After a bolt press has sheared a 12 mm wire blank, a pin must push the blank out of the knife into waiting fingers, 120 times a minute. Measured from the die block's front face at that place, the knife slides past from 0.3 to 20.3 mm in front, with a bore of 12.2 mm; behind the face the block guides the pin in a 10.8 mm bore for 178 mm, a 12.5 mm hole follows to 228 mm, and the driving rod's face waits at 375 mm, with an M8 thread 17 mm deep in 42CrMo4 steel, and moves forward by 21.5 mm. A jammed blank can load the pin with 54 kN before the drive's breaking screw gives way; the pin works in forming oil, must come out forward through the block with the rod left in place, and is needed 20 times a year.

The guide bore allows a shank of 10.72 mm with 0.08 mm of play, and 54 kN on its 90 mm² is 598 N/mm². It is therefore H13, turned, vacuum-hardened to 52 HRC and ground.

Between the guide and the rod 197 mm stand free. With one end guided and the other screwed to the rod, it would buckle at about 71 kN (π² x 210,000 x 648 / 138²), so the breaking screw goes first.

The shank is 374.5 mm long. Its tip rests 0.5 mm inside the block, where the knife can't strike it, and at full stroke stands 0.7 mm beyond the knife, so the blank is pushed right out.

The pin has no head: shank and M6 stud both pass the 10.8 mm bore, so that it can be changed from the front. Its tip rests inside the block, where a smooth bar would give no hold to screw it in or out by. The tip therefore has a hexagon socket 5 mm across flats and 5 mm deep, broached before hardening; a bar through the rod's tail keeps the rod from turning with the key. The socket leaves 62 mm² of the chamfered face, or about 870 N/mm² in a jam.

The 14 mm stud has a relief, so that the shoulder seats on the rod. With an M8 stud and a 0.4 mm chamfer, that narrow ring would fail in a jam: it would have 27 mm², and 54 kN on that is 2,000 N/mm², while H13 of 52 HRC yields at about 1,500. The stud is therefore M6, with a relief 4.4 mm across, and the chamfer 0.2 mm: that gives 55 mm² and about 980 N/mm². The rod's designer is asked for an M6 thread in place of the M8, just as deep, and for a face hardened to at least 50 HRC to bear the ring. The press's four knock-out pins screw into rods of the same pattern, so their designer is asked for M6 studs too. Whether the wider ring survives a jam is still to be tested.

The model, in build123d:

```python
"""Pusher pin. x = 0 is its shoulder, on the rod's face 375 behind the block's front face; its tip points toward -X."""

import math
from build123d import *

RUN = 0.08
KICK = 160
CUT_X = 12
ADD, CUT = Mode.ADD, Mode.SUBTRACT
AXES = {"X": Vector(1, 0, 0), "Y": Vector(0, 1, 0), "Z": Vector(0, 0, 1)}


def polar(r, angle, about=(0, 0)):
    return about[0] + r * math.cos(math.radians(angle)), about[1] + r * math.sin(math.radians(angle))


def bearing_of(a, b):
    return math.degrees(math.atan2(b[1] - a[1], b[0] - a[0]))


def oblong(u0, u1, v0, v1, r=0):
    return [(u0, v0, r), (u1, v0, r), (u1, v1, r), (u0, v1, r)]


def path(corners, closed=False):
    """Lines through corners (u, v) or (u, v, radius)."""
    runs = []
    for k, c in enumerate(corners):
        p, r = c[:2], c[2] if len(c) > 2 else 0
        if r:
            back, on = bearing_of(p, corners[k - 1]), bearing_of(p, corners[(k + 1) % len(corners)])
            half = ((on - back + 180) % 360 - 180) / 2
            leg = r / abs(math.tan(math.radians(half)))
            runs.append((polar(leg, back, p), polar(math.hypot(leg, r) - r, back + half, p), polar(leg, on, p)))
        else:
            runs.append((p,))
    with BuildLine() as line:
        for k, run in enumerate(runs):
            if (k or closed) and math.dist(runs[k - 1][-1], run[0]) > 1e-6:
                Line(runs[k - 1][-1], run[0])
            if len(run) == 3:
                ThreePointArc(*run)
    return line.wire()


def spin(axis, corners, mode=ADD):
    """Revolves corners (along, radius) about the axis."""
    with BuildSketch({"X": Plane.XY, "Y": Plane.YZ, "Z": Plane.ZX}[axis]) as sketch:
        add(Face(path(corners, True)))
    revolve(sketch.sketch, Axis((0, 0, 0), AXES[axis]), mode=mode)


def turned(axis, start, *steps, hole=0, edge=1, mouth=None, root=0):
    """Steps (diameter, where it ends) in rising order, with every outer corner and both mouths chamfered; root is the radius at the shoulders."""
    mouth = mouth or edge
    corners = [(start + mouth, hole / 2), (start, hole / 2 + mouth)] if hole else [(start, 0)]
    for k, (d, end) in enumerate(steps):
        before, after = steps[k - 1][0] if k else 0, steps[k + 1][0] if k + 1 < len(steps) else 0
        corners += [(start, d / 2 - edge), (start + edge, d / 2)] if d - before > 2.5 * edge else [(start, d / 2, root if before > d else 0)]
        corners += [(end - edge, d / 2), (end, d / 2 - edge)] if d - after > 2.5 * edge else [(end, d / 2, root if after > d else 0)]
        start = end
    spin(axis, corners + ([(start, hole / 2 + mouth), (start - mouth, hole / 2)] if hole else [(start, 0)]))


PIN_GUIDE = 10.8
PUSH_GAP = 0.5
SLEEVE_X = (507, 785)
PIN_STUD = 14
ANVIL = (36, 40)
ROD_NOSE = SLEEVE_X[0] - KICK / 2  # with the pin at rest, the rod's head ends so far behind the press's die face
PIN_THREAD, PIN_RELIEF, PIN_EDGE = 6, 4.4, 0.2  # a thin stud and a small chamfer leave the shoulder wide enough for a jam
SOCKET = (5, 5)  # in the tip, for a hexagon key: across flats and deep


def kick_pin(tip, *steps):
    """At rest its tip lies so far behind the press's die face, which is CUT_X in front of the block's face at this pin."""
    start = tip + ANVIL[1] - ROD_NOSE
    with BuildPart() as pin:
        turned("X", start, *steps, (PIN_THREAD, PIN_STUD), edge=PIN_EDGE)
        spin("X", oblong(0, 3, PIN_RELIEF / 2, PIN_THREAD / 2), CUT)  # thread relief DIN 76
        with BuildSketch(Plane.YZ.offset(start)) as socket:
            add(Face(path([polar(SOCKET[0] / math.sqrt(3), 60 * k) for k in range(6)], True)))
        extrude(socket.sketch, SOCKET[1], dir=AXES["X"], mode=CUT)
    return pin.part


result = kick_pin(CUT_X + PUSH_GAP, (PIN_GUIDE - RUN, 0))
```
